A steered robot wheel hangs between two legs under a turntable; this is the outboard one. Distances are from the wheel's mid-plane, outward, and heights from its axle line. The fixed axle ends in a plain pin of 12.94 mm diameter, whose tip is at 57 mm. A seal sleeve on it ends at 49 mm, and the leg's inner face belongs there. The turntable's flat seat is 102 mm up, in a slot 36.2 mm wide that is open outward, with two M6 screws coming down at 55 mm, 22 mm apart, reaching 13.5 mm below the seat. The robot's deck ends 81 mm out. At worst the axle pushes 950 N up, 375 N along the travel when braking, or 630 N sideways. The leg meets kerbs, grit and wet floors. Quantity: 800 a year.

Sideways force governs, because it bends the leg across its thin direction. I start from 36 x 12 mm flat bar in 6061-T6, which fills the slot and stays well inside the deck's edge. If this leg took all 630 N, the moment at its top would be 630 x 102 = 64 N m. With the two screw holes and the chamfers taken off, the section modulus is 787 mm³, so the stress is 82 MPa against a yield of 276.

The axle needs no fastener here. A blind 13 mm socket, 8.5 mm deep, takes the pin with 0.5 mm left at its tip, and 3.5 mm of metal closes the outside against dirt. The lower end is round about the socket, and the edges have 2.5 mm chamfers, since feet and kerbs meet them. The top has two M6 threads, 16 mm deep. Everything is milled, then powder-coated, with the socket, the threads, the top face and the faces that lie in the slot, down to 10 mm below the top, masked. A coat of 0.06 to 0.1 mm on each wall would close the socket, which has only 0.06 mm of play on the pin.

CAD program (build123d, mm):

```python
"""Outer leg. Its z points outward from the wheel's mid-plane, and its y up from the axle line."""

from build123d import *

PITCH = {3: 0.5, 4: 0.7, 5: 0.8, 6: 1, 8: 1.25}
LEAD_IN = 0.5


def both(points):
    """The points and their mirror images to the left."""
    return [(s * x, y) for x, y in points for s in ((1, -1) if x else (1,))]


POD_Z = 189
TYRE_R = 87
LEG_W, LEG_T, LEG_IN, LEG_EDGE, LEG_TOP = 36, 12, 49, 2.5, POD_Z - TYRE_R
LEG_SCREW_X = 11
LEG_THREAD = 16
SOCKET_DEEP = 8
AXLE_PIN = 13


def level(z):
    return Plane.XY.offset(z)


def underside(z):
    """A face that looks to -z, here towards the wheel; x as in the piece."""
    return Plane((0, 0, z), (1, 0, 0), (0, 0, -1))


def tapped(d, depth):
    """A blind thread with its core hole, at the present locations."""
    Hole(d / 2, depth)
    Hole((d - PITCH[d]) / 2, depth + 3 * PITCH[d])


def leg_outline():
    with BuildSketch() as outline:
        Circle(LEG_W / 2)
        Rectangle(LEG_W, LEG_TOP, align=(Align.CENTER, Align.MIN))
    return outline.sketch


def leg_top(z):
    return Plane((0, LEG_TOP, z), (1, 0, 0), (0, 1, 0))


with BuildPart() as leg:
    extrude(level(LEG_IN) * leg_outline(), LEG_T)
    chamfer([e for e in leg.edges() if e.bounding_box().size.Z < 0.01 and e.center().Y < LEG_TOP - 1], LEG_EDGE)
    with Locations(underside(LEG_IN)):
        CounterSinkHole(AXLE_PIN / 2, AXLE_PIN / 2 + LEAD_IN, SOCKET_DEEP + 0.5, counter_sink_angle=90)
    with Locations(leg_top(LEG_IN + LEG_T / 2)), Locations(*both([(LEG_SCREW_X, 0)])):
        tapped(6, LEG_THREAD)

result = leg.part
```
